This half of a toy's gearbox, split on the motor's axis, holds the motor and one end of three cross axes; 100,000 are needed a year. From the output axis, at 0, two 1.5 × 14 mm steel pins lie at 10.9 and 20.8 mm with gears 9 mm long on them, the output hub is 4.6 mm thick and 12 mm long around a 2.5 mm hexagon shaft, whose lugs turn in a 3.3 mm circle just outside both ends of the hub, the wheels reach 9.25, 8.25 and 7 mm from their axes, and the motor (20.1 mm across, 15.1 over flats, 25 long, front boss 6.15, rear boss 10) starts at 34 mm with its solder tags away from this half. The other half brings four 2.2 mm pins, 2.8 long, at -8.8 and 29 mm, 8.4 above and below the axis, a flat deck lies 11.5 above the axis with a 3.2 mm pin at 9.5 mm, 11.2 out from the split, its shoulder 8 up; teeth load the output hub with 7.5 N, and the gears are greased after closing.

With the split through the motor's axis, every gear lies down into an open half, and each cross bore points along the mould's draw. I use clear ABS with 1.5 mm walls round the gears and 1.2 to 1.4 mm round the motor.

Bosses rise to 4.7 mm from the split, which leaves the 9 mm gears 0.4 mm of end play between the two halves. The steel pins sit in 1.54 mm holes that stop 7.1 mm deep, so the closed halves trap them. The output hub runs in a 4.8 mm bore. Even if one bearing took all 7.5 N, the pressure would be 7.5 / (4.6 × 1.1) = 1.5 MPa.

Past the gear room this half runs on as a tray along the motor, with an end wall that leaves 0.1 mm of length. The four corner bosses have ribbed sockets for the other half's pins.

An ear, 2 mm thick, takes the deck's pin; a slide pin in the mould cores its hole. A slot in the underside, from -3 to 20 mm, lets grease in.

CAD program (CadQuery, mm):

```python
"""Gearbox case. The split is on z = 0 and the output axis runs along z; x runs toward the motor, and y up to the deck."""

import math
import cadquery as cq

DRAFT, FIT_DRAFT = 1, 0.6  # on walls, bosses and core pins; on the ribbed sockets
PLAY = 0.2  # running clearance, on a diameter or between two faces
PIN_PLAY, PIN_CRUSH, GRIP, LEAD_IN = 0.1, 0.16, 2.8, 0.3
POST = (8, 13.5)
DECK_TOP, DECK_T = POST[1], 2
DECK_UNDER = DECK_TOP - DECK_T
BOX_FROM, MOTOR_X, BOX_HALF_W, BOX_HALF_H, BOX_WALL, BOX_R = -12, 34, 9, DECK_UNDER, 1.5, 3
COLLAR_R, COLLAR_TO, TRAY_FROM = 11.3, 42, 3
BOX_PINS, BOX_PIN_D, BOX_BOSS_D = [(x, z) for x in (-8.8, 29) for z in (-8.4, 8.4)], 2.2, 4.4
BOX_WINDOW, SHAFT_BOSS_D, SHAFT_BOSS_TOP, SHAFT_HOLE_D = (-3, 20, 3.5), 6.2, 11.5, 3.7
EAR_X = 9.5
EAR_Y = 11.2
EAR_TIP = 14.2
EAR_ROOT_W = 12
EAR_TIP_W = 7
EAR_Z = 7
EAR_T = 2
EAR_PIN_D = 3.2
BOX_MODULE = 0.5
SMALL_TEETH = 8
MIDDLE_TEETH = 32
OUTPUT_TEETH = 36
TAKE_UP = 0.1
MIDDLE_X = BOX_MODULE * (SMALL_TEETH + OUTPUT_TEETH) / 2 - TAKE_UP
CROWN_X = MIDDLE_X + BOX_MODULE * (SMALL_TEETH + MIDDLE_TEETH) / 2 - TAKE_UP
GEAR_HALF = 4.5
GEAR_HUB_D = 3.1
OUTPUT_HUB_D = 4.6
OUTPUT_HUB_HALF = 6
AXLE_D = 1.5
AXLE_LENGTH = 14
MOTOR_D = 20.1
MOTOR_FLATS = 15.1
MOTOR_LENGTH = 25
MOTOR_NOSE = (6.15, 1.7)
MOTOR_TAIL = (10, 2.3)
TRAY_END = MOTOR_X + MOTOR_LENGTH + PLAY / 2 + BOX_WALL
DOWN = cq.Vector(0, 0, -1)


def lean(height, angle=DRAFT):
    """How far a drafted wall leans over this height."""
    return height * math.tan(math.radians(angle))


def drafted(diameter, height, angle=DRAFT):
    """Foot radius, top radius and height of a boss with draft."""
    return diameter / 2, diameter / 2 - lean(height, angle), height


def crush_rib(pin, depth):
    """One rib on +y of a socket: it rises from the wall under the lead-in, and follows the pin's draft."""
    crest = (pin - PIN_CRUSH) / 2
    half_w = LEAD_IN * math.sqrt(3) / 2
    sections = []
    for z, radius in ((LEAD_IN, pin / 2 + PIN_PLAY), (2 * LEAD_IN, crest), (depth, crest)):
        tip = radius - lean(z, FIT_DRAFT)
        back = tip + 1.5 * LEAD_IN
        sections.append(cq.Wire.makePolygon([cq.Vector(0, tip, -z), cq.Vector(half_w, back, -z), cq.Vector(-half_w, back, -z)], close=True))
    return cq.Workplane(obj=cq.Solid.makeLoft(sections, True))


def socket(pin, depth):
    """What the socket for this pin takes away below z = 0: a lead-in and a drafted bore, less three crush ribs."""
    r = (pin + PIN_PLAY) / 2
    bore = (
        cq.Workplane("XZ")
        .polyline([(0, -depth), (r - lean(depth, FIT_DRAFT), -depth), (r - lean(LEAD_IN, FIT_DRAFT), -LEAD_IN), (r + LEAD_IN, 0), (0, 0)])
        .close()
        .revolve(360, (0, 0, 0), (0, 1, 0))
    )
    rib = crush_rib(pin, depth)
    for angle in (0, 120, 240):
        bore = bore.cut(rib.rotate((0, 0, 0), (0, 0, 1), angle))
    return bore


def core_hole(diameter, depth):
    """What a drafted core pin takes away below z = 0."""
    return cq.Solid.makeCone(*drafted(diameter, depth), dir=DOWN)


def gear_room(inset):
    """The gearbox's main block on z = 0, less a wall of this thickness."""
    outline = cq.Sketch().rect(MOTOR_X - BOX_FROM - 2 * inset, 2 * (BOX_HALF_H - inset)).vertices().fillet(BOX_R - inset)
    return (
        cq.Workplane("XY", origin=((BOX_FROM + MOTOR_X) / 2, 0, 0))
        .placeSketch(outline)
        .extrude(BOX_HALF_W - inset, taper=DRAFT)
        .edges(">Z")
        .fillet(max(1.2 - inset, 0.4))
    )


def motor_barrel(radius, flat, start, end):
    """Half of a round body with a flat, along x on z = 0; its ends have draft."""
    barrel = cq.Workplane("YZ", origin=(start - 1, 0, 0)).circle(radius).extrude(end - start + 2)
    return (
        cq.Workplane("XZ")
        .polyline([(start - lean(flat), 0), (end + lean(flat), 0), (end, flat), (start, flat)])
        .close()
        .extrude(radius + 1, both=True)
        .intersect(barrel)
    )


def shaft_hole():
    depth = SHAFT_BOSS_TOP - OUTPUT_HUB_HALF - PLAY
    return core_hole(SHAFT_HOLE_D + 2 * lean(depth), depth).moved(cq.Location(cq.Vector(0, 0, SHAFT_BOSS_TOP)))


def gear_window(up):
    """A half's share of the slot in the gearbox's underside, through which the gears are greased."""
    start, end, depth = BOX_WINDOW
    slot = (
        cq.Sketch()
        .polygon([(start - lean(depth), 0), (end + lean(depth), 0), (end, depth), (start, depth), (start - lean(depth), 0)])
        .vertices(">Y")
        .fillet(BOX_WALL)
    )
    return cq.Workplane("XZ", origin=(0, -up * BOX_HALF_H, 0)).placeSketch(slot).extrude(2 * BOX_WALL, both=True)


def ear_socket(up):
    """The hole in an ear; its mouth faces the deck."""
    mouth = cq.Plane(origin=(EAR_X, up * (EAR_Z + EAR_T / 2), EAR_Y), xDir=(1, 0, 0), normal=(0, up, 0))
    return cq.Workplane(obj=socket(EAR_PIN_D, EAR_T).val().moved(mouth.location))


def ear(up):
    root, tip = EAR_ROOT_W / 2, EAR_TIP_W / 2
    plan = (
        cq.Sketch()
        .polygon([(EAR_X - root, BOX_HALF_W), (EAR_X + root, BOX_HALF_W), (EAR_X + tip, EAR_TIP), (EAR_X - tip, EAR_TIP), (EAR_X - root, BOX_HALF_W)])
        .vertices(">Y")
        .fillet(2.5)
    )
    return (
        cq.Workplane("XY", origin=(EAR_X, up * EAR_Z, BOX_HALF_W))
        .rect(EAR_ROOT_W + 1, EAR_T)
        .extrude(EAR_TIP - BOX_HALF_W + 1, taper=DRAFT)
        .intersect(cq.Workplane("XZ").placeSketch(plan).extrude(BOX_HALF_H, both=True))
        .cut(ear_socket(up))
    )


def at_points(shape, points, z):
    """Copies of a shape at these points, at this height."""
    return cq.Workplane("XY", origin=(0, 0, z)).pushPoints(points).eachpoint(lambda loc: shape.moved(loc), True)


up = 1

motor_end, floor, boss_end = TRAY_END - BOX_WALL, BOX_HALF_W - BOX_WALL, GEAR_HALF + PLAY
axles = [(MIDDLE_X, 0), (CROWN_X, 0)]

half = (
    gear_room(0)
    .union(motor_barrel(COLLAR_R, BOX_HALF_W, MOTOR_X - BOX_WALL, TRAY_END))
    .cut(gear_room(BOX_WALL))
    .cut(motor_barrel((MOTOR_D + PLAY / 2) / 2, (MOTOR_FLATS + PLAY / 2) / 2, MOTOR_X, motor_end))
    .cut(cq.Workplane("YZ", origin=(MOTOR_X, 0, 0)).circle((MOTOR_NOSE[0] + PLAY / 2) / 2).extrude(2 * BOX_WALL, both=True))
)
tray_cut = (
    cq.Workplane("XZ")
    .polyline([(COLLAR_TO, 0), (2 * motor_end, 0), (2 * motor_end, TRAY_FROM), (COLLAR_TO + 1, TRAY_FROM)])
    .close()
    .extrude(BOX_HALF_H, both=True)
)
half = half.cut(tray_cut).cut(
    cq.Workplane("YZ", origin=(motor_end, 0, 0)).circle(MOTOR_TAIL[0] / 2 + PLAY).extrude(2 * BOX_WALL, both=True)
)

# Bearing bosses and corner bosses
for places, diameter, end in ((axles, GEAR_HUB_D + 1, boss_end), ([(0, 0)], OUTPUT_HUB_D + 2.6, boss_end), (BOX_PINS, BOX_BOSS_D, 0)):
    boss = cq.Solid.makeCone(*drafted(diameter, floor - end), dir=DOWN)
    half = half.union(at_points(boss, places, floor))

shaft_boss = cq.Solid.makeCone(*drafted(SHAFT_BOSS_D, SHAFT_BOSS_TOP - BOX_HALF_W), pnt=cq.Vector(0, 0, BOX_HALF_W))
pin_socket = socket(BOX_PIN_D, GRIP + PLAY).rotate((0, 0, 0), (1, 0, 0), 180).val()
half = (
    half.cut(cq.Workplane("XY").pushPoints(axles).circle((AXLE_D + 0.04) / 2).extrude(AXLE_LENGTH / 2 + PLAY / 2))
    .cut(cq.Workplane("XY").circle((OUTPUT_HUB_D + PLAY) / 2).extrude(OUTPUT_HUB_HALF + PLAY))
    .union(cq.Workplane(obj=shaft_boss))
    .cut(cq.Workplane(obj=shaft_hole()))
    .cut(gear_window(up))
    .cut(at_points(core_hole(BOX_PIN_D, BOX_HALF_W - BOX_WALL - GRIP), BOX_PINS, BOX_HALF_W))
    .cut(at_points(pin_socket, BOX_PINS, 0))
    .union(ear(up))
)

result = half
```
